We want a depth camera held in front of a sensor tower, looking 38° downward at the floor ahead. The origin is on the tower's front face at the level of the two fixing screws, x forward, z up.

The tower offers M5 nuts at y ±32, z 0, and a lead hole of 20 mm at z −15, whose grommet should sit in your part. The camera is 110 mm wide, weighs 0.38 kg and has its centre at x 104, z −45. It is held by M4 screws from both sides at (94.3, −52.6) and (110.3, −32.1). A lidar hangs above from x 98 on, underside at z 30; stay out of its view.

The truck brakes hard and shakes over floor joints. The part is visible and within reach. One per truck, 300 a year.

The camera is screwed from both sides, so the bracket is a U: a base on the tower and two arms, 110 mm apart inside to match the camera. It is laser-cut from 2.66 mm S235 and folded twice at 3 mm inside radius.

Two screws in each arm fix the 38° tilt by hole position, so nothing has to be set at assembly. Their 4.5 mm holes, 26 mm apart, leave 1.1° of play either way, and within that only the screws' grip keeps the camera from slipping when the truck shakes. The arms stand on edge to the vertical load, which makes them stiff under 0.38 kg.

The base is 74 mm high. The arms slim down toward the camera, and their top stays at z 27, below the lidar. M4 holes are 4.5 mm and M5 holes 5.5 mm. The 20 mm hole in the base takes the grommet. The outline has 10 mm corners, and the piece is tumbled and powder-coated because hands reach it.

The model, in build123d:

```python
"""Camera bracket, in the truck's coordinates: the brief's origin lies at x = 338, y = 0, z = 1975."""

import math
from build123d import *

T2 = 2.66
CLEAR = {3: 3.4, 4: 4.5, 5: 5.5, 6: 6.6, 8: 9, 10: 11, 12: 13.5}
CABLE_HOLE = 20
TOWER_FRONT = 338
CAMERA_AT, CAMERA_TILT, CAMERA_HALF, CAMERA_SCREWS = (442, 1930), 38, 55, (-12, 14)
CAMERA_BRACKET_SCREWS, CAMERA_CABLE_Z = [(-32, 1975), (32, 1975)], 1960
X, Y, Z = Vector(1, 0, 0), Vector(0, 1, 0), Vector(0, 0, 1)
CUT = Mode.SUBTRACT


def sin(a):
    return math.sin(math.radians(a))


def cos(a):
    return math.cos(math.radians(a))


def tan(a):
    return math.tan(math.radians(a))


def level(z):
    """Sketch plane (x, y) at height z; pads rise from it."""
    return Plane.XY.offset(z)


def lengthwise(y):
    """Sketch plane (x, z) at y; pads run toward -y."""
    return Plane.XZ.offset(-y)


def rounded(points, closed=True):
    """Lines and corner arcs through points (u, v) or (u, v, corner radius)."""
    spots, corners = [Vector(p[0], p[1]) for p in points], []
    for k, (p, here) in enumerate(zip(points, spots)):
        if len(p) < 3 or not p[2]:
            corners.append((here, None, here))
            continue
        back, on = (spots[k - 1] - here).normalized(), (spots[(k + 1) % len(spots)] - here).normalized()
        half = back.get_angle(on) / 2
        reach = p[2] / tan(half)
        corners.append((here + back * reach, here + (back + on).normalized() * (p[2] / sin(half) - p[2]), here + on * reach))
    edges = []
    for k, (start, middle, end) in enumerate(corners):
        if middle is not None:
            edges.append(Edge.make_three_point_arc(start, middle, end))
        ahead = corners[(k + 1) % len(corners)][0]
        if (closed or k < len(corners) - 1) and (ahead - end).length > 1e-6:
            edges.append(Edge.make_line(end, ahead))
    return Wire(edges)


def outline(points):
    return Face(rounded(points))


def rect(u0, u1, v0, v1, r=0):
    return [(u0, v0, r), (u1, v0, r), (u1, v1, r), (u0, v1, r)]


def about_v(half):
    """An outline and its mirror image in v."""
    return [*half, *[(p[0], -p[1], *p[2:]) for p in reversed(half)]]


def folded(line, t, r):
    """Section of a folded sheet: line is one skin, the metal lies to its left, r is the inside radius."""
    spots = [Vector(*p) for p in line]
    ways = [(b - a).normalized() for a, b in zip(spots, spots[1:])]
    skin, other = [], []
    for here, a, b in zip(spots, [ways[0], *ways], [*ways, ways[-1]]):
        turn = a.cross(b).Z
        across = here + Z.cross(a + b) * (t / (1 + a.dot(b)))
        radii = (0, 0) if abs(turn) < 1e-9 else (r + t, r) if turn > 0 else (r, r + t)
        skin.append((here.X, here.Y, radii[0]))
        other.append((across.X, across.Y, radii[1]))
    return skin + other[::-1]


def pad(plane, points, depth, mode=Mode.ADD):
    """Extrudes an outline from its sketch plane."""
    extrude(plane * outline(points), amount=abs(depth), dir=plane.z_dir * math.copysign(1, depth), mode=mode)


def bosses(spots, along, d, length, mode=Mode.ADD):
    with Locations(*[Plane(Vector(spot), z_dir=along) for spot in spots]):
        Cylinder(d / 2, length, align=(Align.CENTER, Align.CENTER, Align.MIN), mode=mode)


def holes(spots, along, d, depth):
    bosses(spots, along, d, depth, CUT)


CAMERA_PLANE = Plane((CAMERA_AT[0], 0, CAMERA_AT[1]), x_dir=Y, z_dir=(cos(CAMERA_TILT), 0, -sin(CAMERA_TILT)))
CAMERA_SPOTS = [CAMERA_PLANE.from_local_coords((0, v, -3)) for v in CAMERA_SCREWS]

half = CAMERA_HALF + T2
arm = [(TOWER_FRONT, 1928), (392, 1928, 10), (424, 1902, 10), (464, 1946, 10), (420, 1962, 10), (408, 2002, 10), (TOWER_FRONT, 2002)]
with BuildPart() as bracket:
    pad(level(1890), folded(about_v([(480, half), (TOWER_FRONT, half)]), T2, 3), 120)
    pad(lengthwise(half), arm, 2 * half, Mode.INTERSECT)
    pad(lengthwise(half), rect(378, 391, 1960, 1988, 6), 2 * half, CUT)
    holes([spot + Y * half for spot in CAMERA_SPOTS], -Y, CLEAR[4], 2 * half)
    holes([(TOWER_FRONT, y, z) for y, z in CAMERA_BRACKET_SCREWS], X, CLEAR[5], T2)
    holes([(TOWER_FRONT, 0, CAMERA_CABLE_Z)], X, CABLE_HOLE, T2)

result = bracket.part
```
